This is the backbone of one track on a model excavator, twenty a year, described with x along the track, y from its middle and z above the ground. Brass rails and guides lie against its sides at y ±14, a brass end plate closes it at x 107, and the centre frame rests on it at z 57; below, rollers turn on axles at z 19.5, with 17 mm flanges out to |y| 11.4 and 6.5 mm hubs out to |y| 13.7. Inside, at z 37, lies a 17 mm recoil spring that pushes with up to 304 N on a 5 mm thick seat at x −74 to −69, which has ears from z 27 to 40 and two M2.5 screws from above at y ±5, and the 18 mm notched tension wheel at x −40 must be turned with a screwdriver from the side.

A channel that is open underneath suits this job. The roller flanges rise to z 28, inside it, and the walls stop at z 23, just above the roller hubs. A closed tube would have to sit higher.

It is bent from 1.5 mm brass, which solders to its neighbours: 28 mm wide, 34 mm high and 214 mm long. That leaves 4 mm beside the spring.

Notches 5.2 mm wide run up from the lower edges to z 40.3, so the spring seat slides in from below and its ears bear on the walls. Each wall takes 152 N on about 17 mm², or 9 MPa. The two 2.9 mm holes in the top only keep the seat from dropping.

A 9 x 5 mm slot in each wall, 6 mm above the wheel's axis, lets the screwdriver reach the notches. All openings are laser-cut before bending.

The part in CadQuery (millimetres):

```python
"""Track frame."""

import cadquery as cq

SHEET = 1.5  # boxes of the arm, track frames, body shell
SIDE_PLAY = 0.3  # each side, between bent or soldered plates
TAB_PLAY = 0.1  # round a finger in its notch or slot
CLEAR = {1.6: 1.8, 2: 2.4, 2.5: 2.9, 3: 3.4, 4: 4.5}  # ISO 273 medium
FRAME_X = 107  # half length of a track frame
FRAME_HALF = 14
FRAME_LOW = 23
FRAME_TOP = 57
FRAME_SLOT = (-40, 43)
SEAT_X = -74
SEAT_T = 5
SEAT_EARS = (27, 40)  # they bear in notches of the frame's walls
SEAT_SCREW_W = 5
FROM_FACE = (True, True, False)
SIDES = (-1, 1)


def channel(half, top, r):
    """A bar along the frame, from its low edge up, with rounded top edges."""
    return (
        cq.Workplane("XY", origin=(0, 0, FRAME_LOW))
        .box(2 * FRAME_X, 2 * half, top - FRAME_LOW, centered=FROM_FACE)
        .edges("|X and >Z")
        .fillet(r)
    )


inner = FRAME_HALF - SHEET
seat_middle = SEAT_X + SEAT_T / 2

frame = channel(FRAME_HALF, FRAME_TOP, 2 * SHEET).cut(channel(inner, FRAME_TOP - SHEET, SHEET))

slot = cq.Workplane("XZ").pushPoints([FRAME_SLOT]).slot2D(9, 5).extrude(FRAME_HALF, both=True)
notch = cq.Workplane("XY", origin=(seat_middle, 0, FRAME_LOW)).box(
    SEAT_T + 2 * TAB_PLAY, 2 * FRAME_HALF, SEAT_EARS[1] + SIDE_PLAY - FRAME_LOW, centered=FROM_FACE
)
frame = frame.cut(slot).cut(notch)

frame = (
    frame.copyWorkplane(cq.Workplane("XY", origin=(seat_middle, 0, FRAME_TOP)))
    .pushPoints([(0, s * SEAT_SCREW_W) for s in SIDES])
    .hole(CLEAR[2.5], SHEET)
)

result = frame
```
